- Streamlined cap on the upstream side of a small underwater thruster; it also takes the screws that hold the motor together.
- Datum: the flat face of the motor's carrier, 39 across, with a 14 mm hole in its middle.
- Two M3 x 20 screws run through cap and carrier, 11 either side of the centre, into a flange 5 thick whose near face is 9 below the datum.
- A 5 mm shaft turns in the centre hole and ends 1 below the datum. A collar on it, 12 across, turns with it and ends 1.85 below the datum. Neither may touch the cap.
- Water meets it at several metres a second; the thruster also runs in reverse. Flooded, in sea water.
- Five per vehicle, 200 a year.

The screw length fixes the inside. With the heads seated 6 mm above the datum, an M3 x 20 reaches 14 below it, exactly the back of the flange, so all 5 mm of thread are used and nothing sticks out.

The outside starts at the carrier's full 39 mm, parallel to the flow, and closes to a rounded tip 28 mm further on. The screws go down two 6.2 mm wells that open in the flank.

A pilot 13.5 across and 1.2 deep centres the cap in the 14 mm hole, and stops 0.65 short of the collar. It would meet the shaft, so an 8 mm recess runs through it and 1.5 into the cap.

The loads are small and the piece is fully wetted, so printed PA12 does: it doesn't corrode, and 200 a year don't repay a mould.

CAD program (FreeCAD, mm):

```python
"""Hub cone. The datum, the carrier's flat face, is at z = 26 (BASE_TO); the tip points to +z."""

import FreeCAD as App
import Part
from FreeCAD import Vector

HUB_R = 19.5
HUB_CONE_TIP = 54
BASE_TO = 26
COLLAR_ROOM_R = 7
MOUNT_SCREW_R = 11
CONE_SCREW_Z = 32
SHAFT_R = 2.5


def ogive(base, tip):
    """Half section of a hub cone about z."""
    curve = Part.BSplineCurve()
    curve.interpolate(
        Points=[Vector(HUB_R, 0, base), Vector(0.72 * HUB_R, 0, base + 0.6 * (tip - base)), Vector(0, 0, tip)],
        InitialTangent=Vector(0, 0, tip - base),
        FinalTangent=Vector(-HUB_R, 0, 0.2 * (tip - base)),
    )
    axis = Part.LineSegment(Vector(0, 0, tip), Vector(0, 0, base))
    bottom = Part.LineSegment(Vector(0, 0, base), Vector(HUB_R, 0, base))
    return Part.Face(Part.Wire([curve.toShape(), axis.toShape(), bottom.toShape()]))


cone = ogive(BASE_TO, HUB_CONE_TIP).revolve(Vector(0, 0, 0), Vector(0, 0, 1), 360)
cone = cone.fuse(Part.makeCylinder(COLLAR_ROOM_R - 0.25, 1.2, Vector(0, 0, BASE_TO - 1.2))).removeSplitter()  # pilot
cone = cone.cut(Part.makeCylinder(SHAFT_R + 1.5, 3, Vector(0, 0, BASE_TO - 1.5)))
for side in (1, -1):
    cone = cone.cut(Part.makeCylinder(3.1, 25, Vector(0, side * MOUNT_SCREW_R, CONE_SCREW_Z)))
    cone = cone.cut(Part.makeCylinder(1.7, 8, Vector(0, side * MOUNT_SCREW_R, CONE_SCREW_Z - 8)))

result = cone
Part.show(result)
```
